The bed of a 3D printer slides on four upright rods. Each end of each rod needs a holder on a sheet-steel frame.

- Rod: 12 mm h6, hardened, 400 mm long. It must stand square to the mounting face and come out for service.
- Frame: two M4 threads, 16 mm to each side of the rod. The frame is welded, so they may be up to 1 mm off; the rods are lined up with the bed's guides before the screws are tightened.
- Lower stop: a rubber ring, 21 mm across and 2 mm thick, lies on the holder round the rod. The guide must stop on it 8 mm above the mounting face.
- Loads at the stops, with a stalled lift motor: 240 N down on a lower holder; 102 N along the rod at each holder.
- Sideways load: about 10 N. Air up to 70 °C.
- One pattern for all places; 3,200 a year.

A welded frame cannot place four rods accurately, so the accuracy has to lie in the holder and its position has to be adjustable. Each holder is a milled aluminium block, 44 × 24 × 6 mm, with its bore reamed square to the sole.

- **Adjustment:** the screw holes are 6 mm for M4, which gives 1 mm of play every way. Thick washers, 10 mm across, bridge them. Centred in the holes, they end 11 mm from the rod's axis, just outside the rubber ring's 10.5 mm. With the holder shifted by the full 1 mm, however, one of them ends only 10 mm from the axis: on a flat top it would reach 0.5 mm under the ring and lift it, and the guide would stop too high. So the top is milled 2 mm lower from 9.5 mm beside the rod's axis out to both ends. The 1.5 mm washers lie 0.5 mm below the ring there, which leaves room for a thick one; 4 mm of metal stays under them.
- **Thickness:** 6 mm at the rod, which with the 2 mm ring puts the stop at 8 mm, wherever the holder is shifted.
- **Grip:** an M3 set screw through one long side holds the rod. At 0.6 N·m it presses with about 0.6 / (0.2 × 0.003) = 1,000 N. With friction of 0.15 on both sides of the rod that holds some 300 N, against 102 N.
- **Lead-ins:** the bore is chamfered 0.5 mm at both ends, so the rod enters from either side and one pattern fits top and bottom.

The model, in build123d:

```python
"""Rod holder."""

from build123d import *

ALIGNING_HOLE = {3: 4.2, 4: 6}
LEAD_IN = 0.5  # chamfer at the mouth of a seat
SIDES = (-1, 1)  # the two signs of a coordinate
ROD_D = 12
HOLDER = (44, 24, 6)
HOLDER_HOLES = 32
HOLDER_STEP = (9.5, 2)  # from the rod's axis, and its depth: the washers lie below the rubber ring
LOW = (Align.CENTER, Align.CENTER, Align.MIN)
CUT = Mode.SUBTRACT
UP = (0, 0, 1)
DOWN = (0, 0, -1)
REAR = (1, 0, 0)
LEFT = (0, 1, 0)


def at(x, y, z, way=UP, x_way=None):
    """A place whose z axis points along way."""
    return Location(Plane((x, y, z), x_dir=x_way or (LEFT if way[0] else REAR), z_dir=way))


def grid(a, b, middle=(0, 0)):
    """The corners of an a x b hole pattern; two holes if a or b is 0."""
    return sorted({(middle[0] + i * a / 2, middle[1] + j * b / 2) for i in SIDES for j in SIDES})


def boss(points, d, length, way=UP, mode=Mode.ADD):
    with Locations(*[at(*point, way) for point in points]):
        Cylinder(d / 2, length, align=LOW, mode=mode)


def drill(points, d, depth, way=DOWN):
    boss(points, d, depth, way, CUT)


def taper(points, d, depth, way=DOWN):
    """Cuts a cone that is d across at each point."""
    with Locations(*[at(*point, way) for point in points]):
        Cone(d / 2, 0, depth, align=LOW, mode=CUT)


def seat(points, d, depth, way=DOWN):
    """A bored or reamed hole with a lead-in."""
    drill(points, d, depth, way)
    taper(points, d + 2 * LEAD_IN, d / 2 + LEAD_IN, way)


def holes(points, d):
    """Round holes in a sketch."""
    with Locations(*points):
        Circle(d / 2, mode=CUT)


with BuildPart() as holder:
    with BuildSketch():
        RectangleRounded(*HOLDER[:2], 6)
        holes(grid(HOLDER_HOLES, 0), ALIGNING_HOLE[4])
    extrude(amount=HOLDER[2])
    with Locations(*[(s * (HOLDER_STEP[0] + HOLDER[0] / 2), 0, HOLDER[2] - HOLDER_STEP[1]) for s in SIDES]):
        Box(*HOLDER, align=LOW, mode=CUT)  # lowers the ends
    for z, way in ((0, UP), (HOLDER[2], DOWN)):
        seat([(0, 0, z)], ROD_D, HOLDER[2], way)
    drill([(0, 0, HOLDER[2] / 2)], 3, HOLDER[1], LEFT)

result = holder.part
```
